- Catches resist thrown off a spinning substrate; lifts out by hand and is washed in acetone.
- Datum: the deck's upper face, on the spindle axis.
- It hangs in a round basin of 195 inside diameter, welded into the deck. The highest thing on the basin's floor is 61 below the deck.
- Lid shut: its underside is 1.5 above the deck, and a ring of 186 diameter hangs from it down to deck level.
- Largest substrate: a 100 mm square, 141.4 across its corners, 33 below the deck.
- A separate neck, 50 outside with a spigot of 47.9, is joined into the middle of the floor and keeps liquid off the spindle.
- Worst load: a 50 g glass plate breaking loose at 8,000 rpm, 29 J.
- 300 a year; tooling must stay cheap.

Resist, acetone and daily handling point to stainless 304, which can be polished and needs no coating. The shape is round, so it is spun from 0.8 mm sheet over one mandrel instead of drawn in a die.

The inside is 190 mm. That leaves 24 mm beyond the corners of the largest plate and 2 mm round the lid's ring. The outside, 191.6, drops into the basin with 1.7 mm of play all round.

The underside of the floor is 60 below the deck, 1 mm clear of the basin's fittings, so the bowl hangs on its flange and nowhere else. The flange is 215 wide and 0.8 thick, which leaves 0.7 mm under the closed lid. The floor's corner has a 10 mm inside radius, which spins easily and wipes clean.

The middle hole of 48 takes the neck's spigot with 0.1 mm of play for welding. Whether 0.8 mm stops a broken plate is to be tested.

CAD program (CadQuery, mm):

```python
"""Bowl. Origin: the middle of its floor's underside."""

import cadquery as cq

BOWL_D, BOWL_FLANGE_D = 190, 215
BOWL_DEPTH, BOWL_T, BOWL_FLOOR_R, BOWL_RIM_R = 60, 0.8, 10, 2
BOWL_HOLE = 48

r, t = BOWL_D / 2, BOWL_T
bowl = (
    cq.Workplane("XZ")
    .moveTo(BOWL_HOLE / 2, 0)
    .lineTo(r - BOWL_FLOOR_R, 0)
    .tangentArcPoint((r + t, BOWL_FLOOR_R + t), relative=False)
    .lineTo(r + t, BOWL_DEPTH - BOWL_RIM_R)
    .tangentArcPoint((r + t + BOWL_RIM_R, BOWL_DEPTH), relative=False)
    .lineTo(BOWL_FLANGE_D / 2, BOWL_DEPTH)
    .lineTo(BOWL_FLANGE_D / 2, BOWL_DEPTH + t)
    .lineTo(r + t + BOWL_RIM_R, BOWL_DEPTH + t)
    .tangentArcPoint((r, BOWL_DEPTH - BOWL_RIM_R), relative=False)
    .lineTo(r, BOWL_FLOOR_R + t)
    .tangentArcPoint((r - BOWL_FLOOR_R, t), relative=False)
    .lineTo(BOWL_HOLE / 2, t)
    .close()
    .revolve(360, (0, 0, 0), (0, 1, 0))
)

result = bowl
```
